Three cables leave the top of a battery stack through a steel cap with open slots. The cables already carry plugs, so they are laid in from the side. Something must hold them off the steel edges.

- Cables in a row: 8 mm at 0, 5.5 mm at 28 and 8 mm at 49 mm, all 13 mm out from the end wall.
- The cap's slots are 4 mm wider than their cables and open at its outer edge, 31 mm from the wall.
- The part lies against the cap's underside. The cap's bend takes up the first 2.4 mm from the wall.
- Along the row, 20 mm is free beyond each outer cable's centre.
- Outdoors: sun, rain, 0 to 40 °C. The space below need not be sealed.
- 10,000 a year.

The part has to grip without cutting into the jackets, so it is soft: EPDM sheet, 2 mm thick, which stands sun and rain.

Each hole is 1 mm smaller than its cable, at 7, 4.5 and 7 mm, so the rubber holds the cable in the middle of its slot, 2 mm from the steel on each side. A slit 2 mm wide runs from each hole to the outer edge. The cable is pressed in through it sideways, and no plug has to come off. The slits stay open, which is acceptable because the space below need not be sealed.

The sheet is 80 × 28 mm. It begins 3 mm from the wall, just clear of the cap's bend, and ends flush with the cap's edge. Past the outer cables' centres it runs on 15.5 mm, so 9.5 mm of rubber lies against the steel beside each end slot.

The sheet is bought with a self-adhesive face, which sticks to the cap's underside. Without it, the comb would slide down or drop as the cables are pressed in.

A plain flat shape like this needs only a steel-rule die.

CAD program (CadQuery, mm):

```python
"""Cable comb. Rubber under the cap's slots: it grips the cables and keeps them off the steel.

x = 0 is the end wall, the row's first cable is at y = 6, and the adhesive face on z = 2 lies against the cap.
"""

import cadquery as cq

RUBBER_SHEET = 2
SEAM = 0.5
NOTCH_OUT = 31.5
COMB_L = 80
COMB_W = 28
COMB_GRIP = 1
COMB_SLIT = 2
JUNCTION_Y = 34
LEAD_OFF = 28
LEAD_D = 8
DATA_D = 5.5
PLUS, MINUS = -1, 1  # the two 8 mm cables, first and last in the row
PLUG_OUT = 13
PLUG_Y = {PLUS: JUNCTION_Y - LEAD_OFF, MINUS: 55}
EXITS = [(PLUG_Y[PLUS], LEAD_D), (JUNCTION_Y, DATA_D), (PLUG_Y[MINUS], LEAD_D)]  # y, cable

edge = NOTCH_OUT - SEAM
comb = (
    cq.Workplane("XY", origin=(edge - COMB_W / 2, sum(PLUG_Y.values()) / 2, 0))
    .rect(COMB_W, COMB_L)
    .extrude(RUBBER_SHEET)
    .edges("|Z")
    .fillet(3)
)
for y, cable in EXITS:
    plane = cq.Workplane("XY", origin=(PLUG_OUT, y, 0))
    hole = plane.circle((cable - COMB_GRIP) / 2).extrude(RUBBER_SHEET)
    slit = plane.box(edge, COMB_SLIT, RUBBER_SHEET, centered=(False, True, False))
    comb = comb.cut(hole).cut(slit)

result = comb
```
